- Two 5 mm motor leads, one above the other, wind on a drum as a robot's wrist bends ±150°. This part keeps their slack loop in order.
- Datum: bend axis on the cheek's face; x forward, z up, heights outward, mm.
- Drum: Ø73.4, lead centres at R39. The leads reach it from below and lie round its front: 165° of it at zero, 15° to 315° over the bend.
- Loop: R39, centred at x−119, rolling 51 each way; its middle plane is 23 high.
- The leads' fixed end: x−68, z39. From there they drop to a coupler on the cheek, 50×24, centred (−115,6), 14 high.
- Cheek threads: M3 at (−146,±28) and (−84,±28).
- Room: x−216 to 53, z±53, 33 high.
- Dry; up to 420°/s; 400 a year.

The leads rub along this part on every move, so it needs a smooth, slippery wall with no joints. Acetal gives that. Its curved 2 mm walls would be slow to mill, so I mould it, with 0.75° draft.

It is a long open channel with round ends of R42.5, 1 mm outside the leads, and 12 mm high for the pair. Its underside is 15 mm up, 1 mm over the coupler. Four hollow legs reach down to the cheek, with the screw heads inside them. A Ø75 hole clears the drum.

Eight small tabs over the rim keep the leads from climbing out. Under each, the floor has a window, so the mould forms the tab's underside by opening straight, without slides.

Two jaws, 4.6 mm apart at the floor and, with their draft, 4.9 at the tips, grip the leads at their fixed end: the lower one by 0.3 mm, the upper by less than 0.2. Just past them a window in the floor lets the leads turn down to the coupler.

The channel also has a wall behind the drum, from the drum's top round the back. Without it, nothing would hold in the most lead wound on over 135°: when the drum pushes the leads out, they would spring off it, rub on the leads that turn down, and catch in the window. The wall has the same R42.5 and is as high as the rim and 2 mm thick at its foot. The floor is whole under it and inside it, and it ends 5 mm above the leads' straight run to the loop. The jaws are only 4 mm long, so that the leads' turn clears the wall's foot by 1 mm; 8 mm jaws would send that turn nearly 3 mm into it.

CAD program (FreeCAD, mm):

```python
"""Lead guide. A channel round the drum and the loop, on four legs over the coupler.

The origin is on the bend axis, 69 inside the cheek's face: that face is at y = -69, and outward is -y.
"""

import math
import FreeCAD as App
import Part
from FreeCAD import Vector

STOCK = 3  # on every machined face of a casting
MOULD_DRAFT = math.tan(math.radians(0.75))  # on plastics
CLEARANCE = {3: 3.4}
SPOTFACE = {3: 6.5}
ORIGIN, Y_AXIS = Vector(0, 0, 0), Vector(0, 1, 0)


def grid(us, vs):
    return tuple((u, v) for u in us for v in vs)


LEAD_D = 5
CABLE_GRIP = 0.4  # by so much the gap between the jaws is narrower than a lead, at the floor
CHEEK_FLOOR = 66
LOOP_R = 39
LOOP_Y = -92
LOOP_X = -119
LOOP_TRAVEL = round(math.radians(150) * LOOP_R / 2)
LOOP_WIDE, LOOP_PLAY, LOOP_JAW = 12, 1, (4, 3)  # the guide's channel; length and thickness of the jaws that hold the loop's fixed end
LOOP_WALL, LOOP_ROOT, LOOP_TAB = 2, 2.3, (5, 10)  # floors, the roots of walls, and the tabs that keep the leads in the channel
LOOP_TABS = (*grid((-165, -120, -75, -35), (-90,)), *grid((-165, -120), (90,)), *grid((0,), (-50, 10)))  # each one's x on the middle line, and its bearing from there
LOOP_BACK = (80, 225)  # bearings of the wall behind the drum: it grows out of the front wall, and ends where the most lead wound on ends
LOOP_FLOOR, LOOP_TOP = LOOP_Y + LOOP_WIDE / 2, LOOP_Y - LOOP_WIDE / 2
LOOP_SCREWS, SCREW_SIZE = grid((-146, -84), (-28, 28)), 3
SCREW_SEAT, SCREW_JOINT = -CHEEK_FLOOR - STOCK - LOOP_WALL, -CHEEK_FLOOR - STOCK


def outline(u0, u1, v0, v1, r, w):
    """A rounded rectangle across y, at y = w."""
    centres = [(u1 - r, v1 - r), (u0 + r, v1 - r), (u0 + r, v0 + r), (u1 - r, v0 + r)]
    arcs = []
    for (u, v), start in zip(centres, (0, 90, 180, 270)):
        angles = [math.radians(start + t) for t in (0, 45, 90)]
        arcs.append([Vector(u + r * math.cos(t), w, v + r * math.sin(t)) for t in angles])
    edges = []
    for arc, after in zip(arcs, arcs[1:] + arcs[:1]):
        edges.append(Part.Arc(*arc).toShape())
        edges.append(Part.LineSegment(arc[2], after[0]).toShape())
    return Part.Wire(edges)


def slab(u0, u1, v0, v1, r, w0, w1):
    return Part.Face(outline(u0, u1, v0, v1, r, w0)).extrude(Vector(0, w1 - w0, 0))


def moulded(u0, u1, v0, v1, r, root, tip):
    """A rounded block that narrows from its root."""
    b = abs(tip - root) * MOULD_DRAFT
    return Part.makeLoft([outline(u0, u1, v0, v1, r, root),
                          outline(u0 + b, u1 - b, v0 + b, v1 - b, r - b, tip)], True, True)


def section(r, root, tip, way=1, fillet=0):
    """Half the section of a round body, on the +z side of the y axis.

    It narrows from its root, or with way = -1 it is a hollow that widens from its floor.
    """
    a, b = Vector(0, root, 0), Vector(0, root, r)
    c, d = Vector(0, tip, r - way * abs(tip - root) * MOULD_DRAFT), Vector(0, tip, 0)
    if not fillet:
        return Part.Face(Part.makePolygon([a, b, c, d, a]))
    inward, along = (a - b).normalize(), (c - b).normalize()
    half = inward.getAngle(along) / 2
    start = b + inward * (fillet / math.tan(half))
    middle = b + (inward + along).normalize() * (fillet / math.sin(half) - fillet)
    end = b + along * (fillet / math.tan(half))
    return Part.Face(Part.Wire([
        Part.LineSegment(a, start).toShape(),
        Part.Arc(start, middle, end).toShape(),
        Part.LineSegment(end, c).toShape(),
        Part.LineSegment(c, d).toShape(),
        Part.LineSegment(d, a).toShape(),
    ]))


def along_channel(face):
    """A long body with round ends about the drum and the far end of the loop's travel."""
    far = Vector(LOOP_X - LOOP_TRAVEL, 0, 0)
    near_end = face.revolve(ORIGIN, Y_AXIS, 180)
    far_end = face.translated(far).revolve(far, Vector(0, -1, 0), 180)
    sides = [face.extrude(far), face.rotated(ORIGIN, Y_AXIS, 180).extrude(far)]
    return near_end.multiFuse([far_end] + sides).removeSplitter()


def behind_drum(face):
    """The sector behind the drum of a round body. About y it turns from the last bearing back to the first."""
    first, last = LOOP_BACK
    return face.rotated(ORIGIN, Y_AXIS, 90 - last).revolve(ORIGIN, Y_AXIS, last - first)


CHANNEL_R = LOOP_R + LEAD_D / 2 + LOOP_PLAY
CHANNEL_BACK, CHANNEL_TOP = LOOP_FLOOR + LOOP_WALL, LOOP_TOP - LOOP_WALL
LEAD_HALF = (LEAD_D - CABLE_GRIP) / 2


def at_tabs(solid):
    return [solid.rotated(ORIGIN, Y_AXIS, -bearing).translated(Vector(x, 0, 0)) for x, bearing in LOOP_TABS]


def tab_windows():
    """The mould reaches the underside of each tab through the floor."""
    deep, half = LOOP_TAB[0] + 1, LOOP_TAB[1] / 2 + 1.5
    return at_tabs(moulded(CHANNEL_R - deep, CHANNEL_R + 0.6, -half, half, 1, CHANNEL_BACK, LOOP_TOP))


def leg_hollows():
    r, deep = SPOTFACE[SCREW_SIZE] / 2, SCREW_SEAT - LOOP_FLOOR
    hollows = []
    for x, z in LOOP_SCREWS:
        hollows.append(Part.makeCylinder(CLEARANCE[SCREW_SIZE] / 2, SCREW_JOINT - LOOP_FLOOR, Vector(x, LOOP_FLOOR, z), Y_AXIS))
        hollows.append(Part.makeCone(r + deep * MOULD_DRAFT, r, deep, Vector(x, LOOP_FLOOR, z), Y_AXIS))
    return hollows


fixed, (long, thick) = LOOP_X + LOOP_TRAVEL, LOOP_JAW

# the channel, and the wall behind the drum with its floor
hollow = section(CHANNEL_R, LOOP_FLOOR, CHANNEL_TOP, -1, LOOP_WALL / 4)
back = behind_drum(section(CHANNEL_R + LOOP_WALL, CHANNEL_BACK, CHANNEL_TOP))
guide = along_channel(section(CHANNEL_R + LOOP_ROOT, CHANNEL_BACK, CHANNEL_TOP))
guide = guide.cut(along_channel(hollow).cut(back))
guide = guide.cut(behind_drum(hollow)).removeSplitter()

# the tabs
tab = slab(CHANNEL_R - LOOP_TAB[0], CHANNEL_R + 1.5, -LOOP_TAB[1] / 2, LOOP_TAB[1] / 2, 1, LOOP_TOP, CHANNEL_TOP)
guide = guide.multiFuse(at_tabs(tab)).removeSplitter()
guide = guide.cut(tab_windows())

# the jaws, the window through which the leads go down to the coupler, and the drum's hole
jaws = [moulded(fixed, fixed + long, z, z + thick, 1, LOOP_FLOOR, LOOP_TOP)
        for z in (LOOP_R - LEAD_HALF - thick, LOOP_R + LEAD_HALF)]
guide = guide.multiFuse(jaws).removeSplitter()
guide = guide.cut(slab(fixed + long + 1, -25, 6, CHANNEL_R - 1, 3, CHANNEL_BACK, LOOP_FLOOR).cut(back))
guide = guide.cut(Part.makeCylinder(LOOP_R - LEAD_D / 2 + LOOP_PLAY, LOOP_WALL, Vector(0, LOOP_FLOOR, 0), Y_AXIS))

# the legs
leg_r, leg_long = SPOTFACE[SCREW_SIZE] / 2 + LOOP_WALL, SCREW_JOINT - CHANNEL_BACK
legs = [Part.makeCone(leg_r, leg_r - leg_long * MOULD_DRAFT, leg_long, Vector(x, CHANNEL_BACK, z), Y_AXIS)
        for x, z in LOOP_SCREWS]
guide = guide.multiFuse(legs).removeSplitter()
guide = guide.cut(leg_hollows()).removeSplitter()

result = guide
Part.show(result)
```
